- What it does: the middle shaft of the drive for a floor robot's sweeping roller. It takes power from a motor pinion and passes it to a toothed belt.
- Datum: the part's own axis; height 0 is the side toward the motor (mm).
- Fixed steel pin, 2 mm. A 4.3 mm boss round it ends at height 1.15; the cover's face is at 8.15.
- Motor pinion: nylon, module 0.5, 12 teeth, 20 degrees, shifted out by 0.3 module, heights -0.2 to 3.7, axis 13.5 away.
- Belt: round-tooth, 2 mm pitch, 42 teeth, 4 wide, heights 3.5 to 7.5. Its driven pulley has 22 teeth, 24.8 away.
- Roller torque: 0.02 N m running, 0.1 N m peak, at 1,200 rpm.
- One per robot, 100,000 a year.

The distances settle the teeth. A 13.5 mm centre distance with a 12-tooth pinion at module 0.5 needs 42 teeth, and the belt's length needs a 12-tooth pulley. I mould both in one piece, so no joint has to carry torque between them.

Acetal slides well on the steel pin and pairs with the nylon pinion. At peak the gear sees 0.1 × 12/22 = 0.055 N m, or 5.2 N at its teeth, which are 2.5 mm wide: about 14 MPa with a form factor of 0.3.

The pulley is 8 mm long overall. The belt runs 1 mm clear of the gear, whose side keeps it from wandering that way. A 5 mm recess, 1.3 deep, swallows the pin's boss, so the gear can sit lower than the boss's end. The bore is 2.1 mm and runs the remaining 6.7 mm. At each end 0.15 mm of room is left, so the part turns freely.

The part in CadQuery (millimetres):

```python
"""Jack gear."""

import math
import cadquery as cq

LEAD_IN = 0.3
FINE = 0.5
BRUSH_TEETH = 42
SHIFT = 0.3
BACKLASH = 0.1
GEAR_FACE = 2.5
PIN_D = 2
PIN_BOSS = 4.3
DRIVE_Y = (67, 78.6)
BELT_PITCH = 2
BELT_W = 4
BELT_Y = 73
PULLEY_TEETH = (12, 22)
JACK_SINK = 1.3


def polar(radius, degrees):
    return radius * math.cos(math.radians(degrees)), radius * math.sin(math.radians(degrees))


def gear_face(module, teeth):
    """20 degree involute teeth; wheels are shifted in."""
    shift, pressure = -SHIFT, math.radians(20)
    pitch = module * teeth / 2
    base, tip, root = pitch * math.cos(pressure), pitch + module * (0.95 + shift), pitch - module * (1.25 - shift)
    thick = module * (math.pi / 2 + 2 * shift * math.tan(pressure) - BACKLASH)

    def half(r):
        angle = math.acos(min(base / r, 1))
        return math.degrees(thick / (2 * pitch) + math.tan(pressure) - pressure - math.tan(angle) + angle)

    radii = (root, (root + tip) / 2, tip)
    face = cq.Workplane("XY").moveTo(*polar(root, -half(root)))
    for k in range(teeth):
        up, down = ([polar(r, k * 360 / teeth + side * half(r)) for r in radii] for side in (-1, 1))
        if k:
            face = face.lineTo(*up[0])
        face = face.threePointArc(up[1], up[2]).lineTo(*down[2]).threePointArc(down[1], down[0])
    return face.close()


def pulley_r(teeth):
    return teeth * BELT_PITCH / (2 * math.pi) - 0.25  # GT2: the cords lie 0.25 outside the tips


def pulley(teeth, length):
    grooves = (
        cq.Workplane("XY")
        .polarArray(pulley_r(teeth) + 0.3, 0, 360, teeth)
        .slot2D(1 + 1.12, 1.12)
        .extrude(length)
    )
    return cq.Workplane("XY").circle(pulley_r(teeth)).extrude(length).cut(grooves)


DRIVE_GEAR_Y = DRIVE_Y[0] + 2.5

length = BELT_Y + BELT_W + 0.5 - DRIVE_GEAR_Y
gear = (
    gear_face(FINE, BRUSH_TEETH)
    .extrude(GEAR_FACE)
    .union(pulley(PULLEY_TEETH[0], length))
    # room for the pin's boss
    .faces("<Z")
    .workplane(origin=(0, 0, 0))
    .hole(PIN_BOSS + 0.7, JACK_SINK)
    # the pin's bore, chamfered at the floor of that room
    .faces("<Z")
    .workplane(offset=-JACK_SINK, origin=(0, 0, 0))
    .cskHole(PIN_D + 0.1, PIN_D + 0.1 + 2 * LEAD_IN, 90)
)

result = gear
```
